Toothed pulleys in a linear axis need a side guide at each end of their teeth, 2,400 a year in all. The belt is 25 mm wide on teeth 27 mm long; tooth tips lie on 37 mm, tooth roots on 32.8 mm and the belt's back on 40 mm diameter. Each guide sits on a 31 mm spigot against the ends of the teeth. The spigot's edge is then rolled outward to 32.9 mm to hold it, and leaves 1.5 mm for the guide's thickness. The pulley turns at up to 750 rpm inside a 46 mm bore, and the belt's edge may rub but must not be cut.

A thin ring is enough, because it only nudges the belt sideways. I cut it by laser from 1.5 mm 5052-H32, a sheet that takes a flare without cracking, and press the rim in a die. Tumbling then rounds the edges that could chafe the belt.

The bore is 31.3 mm. It drops over the spigot, and the rolled edge still covers 0.8 mm of the ring all round. The flat part closes the ends of the tooth spaces.

From 37 mm outward, where the tooth tips end, the rim leans away from the belt by 12°. A belt that wanders meets a slope and not an edge. The outside is 43 mm: 1.5 mm above the belt's back, and 1.5 mm clear of the bore around it.

CAD program (CadQuery, mm):

```python
"""Pulley flange."""

import math
import cadquery as cq

FLANGE_D, FLANGE_T = 43, 1.5
FLARE_D, FLARE_ANGLE, FLARE_R = 37, 12, 3  # the flange's rim leans away from the belt
SPIGOT_D = 31
FLANGE_BORE = SPIGOT_D + 0.3

lean = math.radians(FLARE_ANGLE)
rim = FLANGE_D / 2
rise = (rim - FLARE_D / 2) * math.tan(lean)

# both faces bend about one centre (radius, z)
bend_z = FLARE_R + FLANGE_T
bend_x = FLARE_D / 2 - bend_z * math.tan(lean / 2)


def bend_end(radius):
    """The point (radius, z) where a bend of this radius runs into the flare."""
    return bend_x + radius * math.sin(lean), bend_z - radius * math.cos(lean)


flange = (
    cq.Workplane("XZ")
    .moveTo(FLANGE_BORE / 2, 0)
    .lineTo(bend_x, 0)
    .tangentArcPoint(bend_end(FLARE_R + FLANGE_T), relative=False)
    .lineTo(rim, rise)
    .lineTo(rim, rise + FLANGE_T / math.cos(lean))
    .lineTo(*bend_end(FLARE_R))
    .tangentArcPoint((bend_x, FLANGE_T), relative=False)
    .lineTo(FLANGE_BORE / 2, FLANGE_T)
    .close()
    .revolve(360, (0, 0, 0), (0, 1, 0))
)

result = flange
```
